Frame of a toy tipping trailer for damp sand; 60,000 a year. Millimetres: x forward from the middle axle, y from the centre, z from the floor.

- 4 mm axles turn at x −86, 0, 86, z 39. Middle hubs begin at y ±42.5, mudguard webs on the others at ±39.7.
- Bed: 7.2 pin at x −124, z 73, eyes from y ±32.2; rests at x 145–158, y ±28, z 79.5. It carries 20 N.
- Ram: 16.2 barrel, 5 mm pegs to y ±11.3, at x 98, z 51.5. Dropped in, held down by mudguards; swings 18–35° above level, rearward; pulls 97 N.
- Leg: 13.7 wide, 4.7 pegs at x 203, z 40; swings 108°, nubs click at both ends.
- Tractor: upright 8 mm pin at x 268, ledge z 36; 10° pitch.
- Hooks grip at x −116 (bumper: y ±24, z 59–65; y ±32, z 51–55), x 101 (y ±24, z 56), x −122.5 (y ±14, z 58).

So many interfaces in one piece call for a moulding, and ABS stands damp sand. I make it an inverted channel, so that one core from below forms the inside. The deck lies at 58 mm, and a hollow beam 8 mm wide rises along each side to carry the bed.

Slides form the cross holes. The axle bores are 4.4 mm, in bosses 11 mm across. The middle ones end at y 42, which leaves the hubs 0.5 mm of float; the others end at 39.2, clear of the mudguard webs.

A 65 mm opening in the deck lets the ram swing. Its pegs drop into slots 5.4 mm wide, open at the top, in plates 2.6 mm thick. The level part of the 97 N pull, 97 × cos 35° = 79 N, presses on them with 79 / (2 × 2.6 × 5) = 3 MPa.

The hitch eye is 8.6 mm wide at a waist only 1.4 mm high, and flares 18 degrees both ways. It pitches 14 degrees on the pin. Grooved pads inside the drawbar take the leg's nubs, and a cross wall stops it.

The model, in CadQuery:

```python
"""Chassis."""

import cadquery as cq
from math import cos, hypot, radians, sin, tan

WALL, DRAFT, PLAY = 1.8, 0.6, 0.4
TYRE_R = 39
HUB_END = -37.5
AXLE_PITCH, WHEEL_Y = 86, 80
AXLES = (-AXLE_PITCH, 0, AXLE_PITCH)
AXLE_D = 4
TAIL, NOSE, HORN = -136, 177, 172
FRAME_Y, TROUGH_Y = 32, 24
TAIL_TOP, HORN_TOP, TAIL_UNDER, FRAME_UNDER = 74, 80, 49, 33
DECK = 58
WELL = (44, 109)  # opening in the deck for the ram
CROSS_WALLS = (-106, -72, -14, WELL[0] - 1.4, WELL[1] + 1.4)
HINGE = (-124, 73)
PIN_D = 7.2
PIN_HOLE = 7.5
HITCH_X, HITCH_D, HITCH_R, DRAWBAR_Y = 268, 8, 8, 10
HITCH_Z, HITCH_WAIST, HITCH_PLAY, HITCH_FLARE = 41.5, 1.4, 0.6, 18  # the eye flares both ways, so that it can pitch
TANK_X, TANK_Y, TANK_Z, TANK_R = (148, 174), -36, 63, 8
BRACKET_X = (51, 66)
HOSE_HOLES = [(-21, 68.5, 7), (23, 68.5, 5)]
LEG_AT = (203, 40)
LEG_PEG = 5
LEG_FOLD = 108
LEG_PAD_Y = 7.1
LEG_PEG_Y = 9.3
LEG_NUB_R, LEG_NUB_Y, LEG_NUB_TIP, LEG_RAMP = 7.8, 7.95, 1.3, 42  # a nub on each cheek lies in a groove of the pad, down and folded
LEG_NUB = (LEG_NUB_R * cos(radians(LEG_FOLD / 2)), -LEG_NUB_R * sin(radians(LEG_FOLD / 2)))
BARB = 0.7
HOOK = 1.5
REAR_HOOK_W = 7
BUMPER_CATCH, BUMPER_HOOKS = -116, [(TROUGH_Y, 1, 58.2, 65), (FRAME_Y, -1, 49.6, 55.4)]  # wall, way of the barb, heights
REAR_HOOK = (-122.5, 14)
FRONT_KEY, REAR_KEY, KEY_W, KEY_H = 30, 14.1, 2.6, 4  # ribs on the chassis that keep the guards from turning
WEB_Y = (39.7, 42)
FOOT, TRUNNION_D, BRACKET_Y = (98, 51.5), 5, 10


def side(y):
    """The upright plane at y, drawn in x and z. It faces -y."""
    return cq.Plane((0, y, 0), (1, 0, 0), (0, -1, 0))


def across(x, way=1):
    """The upright plane at x that faces way along x, drawn in y (times way) and z."""
    return cq.Plane((x, 0, 0), (0, way, 0), (way, 0, 0))


def level(z, way=1):
    """The level plane at z that faces way along z, drawn in x and y (times way)."""
    return cq.Plane((0, 0, z), (1, 0, 0), (0, 0, way))


def rect(a0, a1, b0, b1):
    return [(a0, b0), (a1, b0), (a1, b1), (a0, b1)]


def both_sides(half):
    return half + [(-a, b) for a, b in reversed(half)]


def beam_top(x):
    return TAIL_TOP + (x - TAIL) * (HORN_TOP - TAIL_TOP) / (HORN - TAIL)


def shrink(outline, by):
    """Moves the sides of a polygon inwards and keeps its corners sharp."""
    after = outline[1:] + outline[:1]
    clockwise = sum(a[0] * b[1] - a[1] * b[0] for a, b in zip(outline, after)) < 0
    if clockwise:
        by = -by
    normals = []
    for a, b in zip(outline, after):
        length = hypot(b[0] - a[0], b[1] - a[1])
        normals.append(((a[1] - b[1]) / length, (b[0] - a[0]) / length))
    corners = []
    for (a, b), m, n in zip(outline, normals[-1:] + normals[:-1], normals):
        scale = by / (1 + m[0] * n[0] + m[1] * n[1])
        corners.append((a + scale * (m[0] + n[0]), b + scale * (m[1] + n[1])))
    return corners


def prism(plane, outline, depth, taper=0):
    """A polygon on plane, extruded. It narrows by the taper."""
    base = cq.Workplane(plane).polyline(outline).close()
    if not taper:
        return base.extrude(depth)
    end = shrink(outline, depth * tan(radians(taper)))
    return base.workplane(offset=depth).polyline(end).close().loft(ruled=True)


def peg(plane, at, d, depth, taper=0):
    """A circle on plane, extruded. It narrows by the taper."""
    if not taper:
        return cq.Workplane(plane).moveTo(*at).circle(d / 2).extrude(depth)
    end = d / 2 - depth * tan(radians(taper))
    return cq.Workplane(obj=cq.Solid.makeCone(d / 2, end, depth, plane.toWorldCoords(at), plane.zDir))


def blade(outline, y, thick, root):
    """A plate in x and z, centred on y. It is thick at the height root and thins downwards by the draft."""
    deep = 25
    thin = thick / 2 - deep * tan(radians(DRAFT))
    section = [(y - thin, root - deep), (y + thin, root - deep), (y + thick / 2, root), (y - thick / 2, root)]
    return prism(side(y + thick), outline, 2 * thick).intersect(prism(across(0), section, 200))


FRAME_SIDE = [(TAIL, TAIL_UNDER), (TAIL + 0.3, TAIL_TOP), (HORN, HORN_TOP), (HORN + 2, 78), (NOSE + 4, 78), (NOSE + 3.9, 75),
              (NOSE + 0.4, 73), (NOSE, FRAME_UNDER), (-100, FRAME_UNDER), (-114, TAIL_UNDER)]
CATCH_WINDOWS = [(side(3 - y), rect(BUMPER_CATCH, BUMPER_CATCH + 4.5, z0 + 0.8, z1 + 0.2)) for y, _, z0, z1 in BUMPER_HOOKS]
DRAWBAR_SIDE = [(NOSE - 1, FRAME_UNDER), (NOSE + 1, FRAME_UNDER), (252, 35), (253, 36.5), (HITCH_X + HITCH_R + 1, 37.5),
                (HITCH_X + HITCH_R + 1, 45), (NOSE - 1, 53)]


def drawbar(inset):
    """The drawbar's body, or with inset the channel under it."""
    root, tip = (NOSE + 0.5, HITCH_X - 6.5) if inset else (NOSE - 1, HITCH_X)
    half = [(root, inset - DRAWBAR_Y), (LEG_AT[0] + 14, inset - DRAWBAR_Y), (tip, inset - HITCH_R)]
    bar = prism(level(FRAME_UNDER - 1), half + [(x, -y) for x, y in reversed(half)], 25, DRAFT)
    if not inset:
        bar = bar.union(peg(level(FRAME_UNDER - 1), (HITCH_X, 0), 2 * HITCH_R + 0.4, 25, DRAFT))
    return bar.intersect(prism(side(20), [(x, z - inset) for x, z in DRAWBAR_SIDE], 40))


def leg_pad():
    """Inside the drawbar's far wall. The leg's nub drops into its groove."""
    x, deep = LEG_AT[0], 1.1
    half = LEG_NUB_TIP / 2 + 0.03 + (LEG_NUB_Y - LEG_PAD_Y) / tan(radians(LEG_RAMP))
    groove = [(x + LEG_NUB[0] + a, y) for a, y in both_sides([(half, LEG_PAD_Y), (half - deep / tan(radians(LEG_RAMP)), LEG_PAD_Y + deep)])]
    outline = [(x - 4, DRAWBAR_Y - 1), (x - 4, LEG_PAD_Y), *groove[::-1], (x + 10, LEG_PAD_Y), (x + 10, DRAWBAR_Y - 1)]
    return prism(level(FRAME_UNDER), outline, 16.6, -DRAFT)


under, inner, pad = DECK - WALL, FRAME_Y - WALL, leg_pad()

# open underside, slots in the beams, cross walls
hollow = prism(across(TAIL), both_sides([(inner, 32), (inner - 0.5, 80), (TROUGH_Y + 2.5, 80), (TROUGH_Y + 2.2, under)]), NOSE - TAIL)
hollow = hollow.intersect(
    prism(side(FRAME_Y), [(TAIL + 1.8, 32), (NOSE - 1.6, 32), (NOSE - 2, 76.2), (HORN + 1, 76.4), (HORN - 1, HORN_TOP - WALL),
                          (TAIL + 2.3, TAIL_TOP - WALL)], 2 * FRAME_Y))
for x in CROSS_WALLS:
    hollow = hollow.cut(prism(level(81, -1), rect(x - 1.1, x + 1.1, -FRAME_Y, FRAME_Y), 37, DRAFT))

trough = prism(across(TAIL - 1), both_sides([(TROUGH_Y - 0.05, 54), (TROUGH_Y + 0.25, 82)]), NOSE - TAIL + 6)
for x0, x1 in ((TAIL - 2, WELL[0]), (WELL[1], NOSE + 6)):
    trough = trough.cut(prism(level(53), rect(x0, x1, -FRAME_Y, FRAME_Y), DECK - 53))

chassis = (
    prism(side(0), FRAME_SIDE, FRAME_Y)
    .cut(hollow)
    .union(peg(side(1 - TROUGH_Y), HINGE, PIN_D + 6, FRAME_Y - TROUGH_Y + 1))
    .cut(trough)
)
outer = side(-FRAME_Y)
for x in AXLES:  # axle bosses
    chassis = chassis.union(peg(outer, (x, TYRE_R), 11, (WEB_Y[0] if x else WHEEL_Y + HUB_END) - 0.5 - FRAME_Y, 3))
    chassis = chassis.cut(peg(side(1 - inner), (x, TYRE_R), AXLE_D + PLAY, 30, -DRAFT))
chassis = chassis.union(prism(outer, rect(-48, -46, 42, 71), 5, 2))  # suspension gussets
chassis = chassis.union(prism(outer, [(-40, 70), (-38, 70), (-29, 48), (-31, 48)], 4, 2))
for z in (55, 58, 61):  # leaves of the spring
    chassis = chassis.union(prism(outer, rect(-44, -24, z, z + 1.4), 0.6))
for x in (AXLE_PITCH + FRONT_KEY, -AXLE_PITCH - REAR_KEY):
    chassis = chassis.union(prism(outer, rect(x - KEY_W / 2, x + KEY_W / 2, 62, beam_top(x) - 1), KEY_H, 1))
x0, x1 = BRACKET_X  # pocket bracket
chassis = (
    chassis
    .union(prism(outer, [(x0, 67), (x1, 67), (x1, beam_top(x1) + 1), (x0, beam_top(x0) + 1)], 6, 1))
    .cut(prism(outer, [(x, beam_top(x) + up) for x, up in ((x0 - 1, 0), (x1 + 1, 0), (x1 + 1, 2), (x0 - 1, 2))], 7))
    .cut(prism(level(80, -1), rect(x0 + 2, x1 - 2, FRAME_Y + 0.2, FRAME_Y + 4.2), 11, 1))
    .cut(peg(side(0), HINGE, PIN_HOLE, FRAME_Y))
)
for plane, window in CATCH_WINDOWS:
    chassis = chassis.cut(prism(plane, window, 12, -DRAFT))
x, y = REAR_HOOK
chassis = chassis.cut(
    prism(level(under), rect(x - REAR_HOOK_W / 2 - 0.3, x + REAR_HOOK_W / 2 + 0.3, -y - 0.1, HOOK + BARB + 0.3 - y), WALL))
wall = CROSS_WALLS[-1]
chassis = chassis.union(
    blade([(FOOT[0] - 6.5, DECK), (FOOT[0] - 6.3, 42.5), (wall, 44), (wall, DECK)], -BRACKET_Y, 2.6, DECK))
seat = (  # seats of the ram's trunnions
    cq.Workplane(side(0))
    .center(FOOT[0], FOOT[1] + 5)
    .slot2D(10 + TRUNNION_D + PLAY, TRUNNION_D + PLAY, 90)
    .extrude(BRACKET_Y + 2)
)
chassis = chassis.cut(seat)
chassis = chassis.union(
    blade([(wall, under + 1), (wall, 45), (NOSE - 1, 35), (NOSE - 1, under + 1)], 1 - DRAWBAR_Y, 1.6, under + 1))
chassis = chassis.mirror("XZ", union=True)

rib = prism(level(under, -1), rect(-34, 34, -0.65, 0.65), 6, DRAFT)
for x in (-43, 14):  # diagonal ribs
    for turn in (45, -45):
        chassis = chassis.union(rib.rotate((0, 0, 0), (0, 0, 1), turn).translate((x, 0, 0)))
for x, z, d in HOSE_HOLES:
    chassis = chassis.cut(peg(side(FRAME_Y), (x, z), d, 10))

low, high = TANK_Z - TANK_R, TANK_Z + TANK_R
x0, x1 = TANK_X
tank = (  # air tank
    cq.Workplane(across(x0 - 1))
    .moveTo(TANK_Y, low)
    .lineTo(1 - FRAME_Y, low - 0.1)
    .lineTo(1 - FRAME_Y, high + 0.1)
    .lineTo(TANK_Y, high)
    .threePointArc((TANK_Y - TANK_R, TANK_Z), (TANK_Y, low))
    .close()
    .extrude(x1 - x0 + 1)
)
slant = [(x0 - 0.04 * a, a - FRAME_Y) for a in (2, -18)]  # its rear end leans by 0.04
tank = tank.intersect(prism(level(low - 5), slant + [(x1 + 1, -18 - FRAME_Y), (x1 + 1, 2 - FRAME_Y)], 2 * TANK_R + 10))
tank = tank.cut(peg(across(x1, -1), (-TANK_Y + 1.6, TANK_Z), 10, x1 - x0 - 2.4, DRAFT))  # cored from the front
chassis = chassis.union(tank)
for x in (TANK_X[0] + 7, TANK_X[1] - 4):  # its brackets and their bolts
    chassis = chassis.union(prism(outer, rect(x - 1.2, x + 1.2, TANK_Z - TANK_R - 3, TANK_Z - TANK_R + 0.5), 3.5, 1))
    chassis = chassis.union(peg(outer, (x, TANK_Z - TANK_R - 9), 3, 1, 5))

chassis = (
    chassis
    .cut(prism(side(TROUGH_Y - 0.1), [(NOSE - 0.1, 32), (NOSE - 0.4, DECK + 1), (NOSE + 2, DECK + 1), (NOSE + 2, 32)], 2 * TROUGH_Y - 0.2))
    .union(drawbar(0))
    .cut(drawbar(WALL))
)
for way in (-1, 1):  # hitch eye, to no public standard
    chassis = chassis.cut(peg(level(HITCH_Z, way), (HITCH_X, 0), HITCH_D + HITCH_PLAY, HITCH_WAIST / 2))
    chassis = chassis.cut(peg(level(HITCH_Z + way * HITCH_WAIST / 2, way), (HITCH_X, 0), HITCH_D + HITCH_PLAY, 5, -HITCH_FLARE))
x, z = LEG_AT
stop = [(x - 12.2, z - 6.2), (x - 10.4, z - 4.4), (x - 10.2, 51), (x - 12.6, 51)]  # for the leg
ramps = [(LEG_PEG_Y - 0.3, FRAME_UNDER - 1), (LEG_PEG_Y - 0.3, z - 6.3), (LEG_PAD_Y - 0.4, z - 2.9)]  # lead the leg's pegs in
chassis = (
    chassis
    .union(prism(side(DRAWBAR_Y - 1), stop, 2 * DRAWBAR_Y - 2))
    .union(pad)
    .union(pad.mirror("XZ"))
    .cut(prism(across(x - 2.4), both_sides(ramps), 4.8))
    .cut(peg(side(DRAWBAR_Y), LEG_AT, LEG_PEG, 2 * DRAWBAR_Y))
)

result = chassis
```
